Wanted: the hollow motor shaft of a robot joint, 4,130 rpm, 1 N m peak, up to 64 N of thrust. Everything is measured rearward from its front end.

- 0 to 7.5: gear cam, bore 26, which must neither slip nor run out.
- 0.5 to 4.5, inside: bearing 17×23×4 of a slow cable tube. The tube's run-out must not bend the shaft, and grease must not pass. An O-ring of 0.8 cord is available.
- 14 to 18: lip seal 28×35×4.
- 19 to 23: locating bearing 25×32×4.
- 23 to 37.5: rotor hub, bore 24, bonded and secured by a snap ring for 24 mm shafts.
- 40 to 44: bearing 20×27×4.
- 44 to 48.1: encoder hub, bore 20.05, bonded.

The cable tube, 16.6 across, runs through the whole length. The shaft enters its housing from the front, cam fitted. All rings behind the seal are put on from the rear. 1,500 a year.

Strength hardly matters: at the waist, 25 mm outside and 22.6 inside, 1 N m gives about 1 MPa. Run-out does matter, so I turn the shaft from tempered 42CrMo4, harden the seal's track, and grind the cam seat and all journals in one holding.

The diameters fall towards the rear, 25, 24, then 20 mm, so front bearing and rotor hub slide freely up to their seats. The cam's seat is 0.025 mm oversize; the press fit carries the torque without a key, and a 28 mm collar stops the cam. Behind the seal's track a 20° slope opens the lip as the shaft enters.

The tube's bearing has 0.1 mm of play in its bore and rests on the O-ring in a groove, which seals and lets it float.

The bore has to narrow from 21.4 to 17.5 mm for the 20 mm journal. It starts 1 mm ahead of the snap ring's groove, which leaves 1.8 mm of wall there instead of 0.8. At the rear the tube keeps 0.45 mm of air.

The part in CadQuery (millimetres):

```python
"""Motor shaft. Hollow, with the seat of the wave generator's cam at its front end.

z runs rearward, and the front end lies at z = 6: the brief's measures are z less 6.
"""

import cadquery as cq

LEAD = 0.3  # lead-in of the seats and of the bore's mouth
BREAK = 0.2  # chamfer of small edges
ROOT = 0.6  # fills the inside corners of hardened pieces
SLIP = 0.02  # clearance of sliding seats, taken off the shaft or added to the bore
GRIP = 0.01  # interference of ground bearing seats (k5)
CAM_GRIP = 0.025  # interference of the cam on the shaft, both ground to IT6; it carries the motor's torque and the gear's thrust, and opens the cam by 0.008
CAM_Z = 6
CAM_WIDE = 6.5
CAM_BORE = 26
CAM_COLLAR = 1
GLAND_WIDE = 1.1
GLAND_DEEP = 0.6
TUBE_BEARING, TUBE_BEARING_Z = (17, 23, 4), 6.5  # 6703
TUBE_FLOAT = 0.1
FRONT_BEARING, FRONT_BEARING_Z = (25, 32, 4), 25  # 6705; it locates the shaft, and is bonded in where the gear's mesh has centred the cam
REAR_BEARING, REAR_BEARING_Z = (20, 27, 4), 46  # 6704
SHAFT_SEAL = (28, 35, 4)
WAIST_D, WAIST_END_Z, TRACK_Z, TRACK_END_Z, FRONT_SHOULDER_D = 25, 17, 19.6, 23.4, 26.8  # the seal's track ends in a lead-in of 20 degrees
FRONT_BEARING_END_Z = FRONT_BEARING_Z + FRONT_BEARING[2]
COLLAR_D, COLLAR_Z, COLLAR_END_Z = 28, CAM_Z + CAM_WIDE + CAM_COLLAR, 14.5
HUB_BORE, HUB_END_Z = 24, 43.5
SHAFT_SHOULDER_D, SHAFT_SHOULDER_Z, SHAFT_END_Z = 22, 45.7, 54.1
SHAFT_BORES = (22.6, 21.4, 17.5)
SHAFT_STEPS_Z = (27.5, 42.5)
CLIP_GROOVE_D = 23
CLIP_GROOVE_WIDE = 1.3
CLIP_D = 26
CLIP_Z = HUB_END_Z
TUBE_SEAT_END_Z = TUBE_BEARING_Z + TUBE_BEARING[2] + 0.5
JOURNAL_END_Z = FRONT_BEARING_END_Z - BREAK
TUBE_RING_Z, TUBE_GLAND_D = TUBE_BEARING_Z + TUBE_BEARING[2] / 2, TUBE_BEARING[1] + 2 * GLAND_DEEP
SHAFT_OUTSIDE = [(CAM_BORE + CAM_GRIP, CAM_Z, LEAD), (CAM_BORE + CAM_GRIP, COLLAR_Z), (COLLAR_D, COLLAR_Z), (COLLAR_D, COLLAR_END_Z),
                 (WAIST_D, COLLAR_END_Z, ROOT), (WAIST_D, WAIST_END_Z),
                 (SHAFT_SEAL[0], TRACK_Z), (SHAFT_SEAL[0], TRACK_END_Z), (FRONT_SHOULDER_D, FRONT_BEARING_Z),
                 (FRONT_BEARING[0] + GRIP, FRONT_BEARING_Z), (FRONT_BEARING[0] + GRIP, JOURNAL_END_Z, BREAK), (HUB_BORE - SLIP, JOURNAL_END_Z),
                 (HUB_BORE - SLIP, SHAFT_SHOULDER_Z, LEAD), (SHAFT_SHOULDER_D, SHAFT_SHOULDER_Z), (SHAFT_SHOULDER_D, REAR_BEARING_Z),
                 (REAR_BEARING[0] + GRIP, REAR_BEARING_Z), (REAR_BEARING[0] + GRIP, SHAFT_END_Z, LEAD)]
SHAFT_INSIDE = [(TUBE_BEARING[1] + TUBE_FLOAT, CAM_Z, LEAD), (TUBE_BEARING[1] + TUBE_FLOAT, TUBE_SEAT_END_Z), (SHAFT_BORES[0], TUBE_SEAT_END_Z), (SHAFT_BORES[0], SHAFT_STEPS_Z[0]),
                (SHAFT_BORES[1], SHAFT_STEPS_Z[0] + 0.6), (SHAFT_BORES[1], SHAFT_STEPS_Z[1]), (SHAFT_BORES[2], SHAFT_STEPS_Z[1] + 2), (SHAFT_BORES[2], SHAFT_END_Z)]


def chamfered(outline):
    """A closed outline as (radius, z) corners, with its chamfers cut."""
    corners = [cq.Vector(p[0] / 2, p[1]) for p in outline]
    points = []
    for k, corner in enumerate(corners):
        if len(outline[k]) > 2:
            points += [corner + (other - corner).normalized() * outline[k][2] for other in (corners[k - 1], corners[(k + 1) % len(corners)])]
        else:
            points.append(corner)
    return [(p.x, p.y) for p in points]


def band(bore, d, z0, z1):
    """A plain ring."""
    return cq.Workplane("XY", origin=(0, 0, z0)).circle(d / 2).circle(bore / 2).extrude(z1 - z0)


shaft = (
    cq.Workplane("XZ")
    .polyline(chamfered(SHAFT_OUTSIDE + SHAFT_INSIDE[::-1]))
    .close()
    .revolve(360, (0, 0, 0), (0, 1, 0))
    .cut(band(TUBE_BEARING[1], TUBE_GLAND_D, TUBE_RING_Z - GLAND_WIDE / 2, TUBE_RING_Z + GLAND_WIDE / 2))
    .cut(band(CLIP_GROOVE_D, CLIP_D, CLIP_Z, CLIP_Z + CLIP_GROOVE_WIDE))
)

result = shaft
```
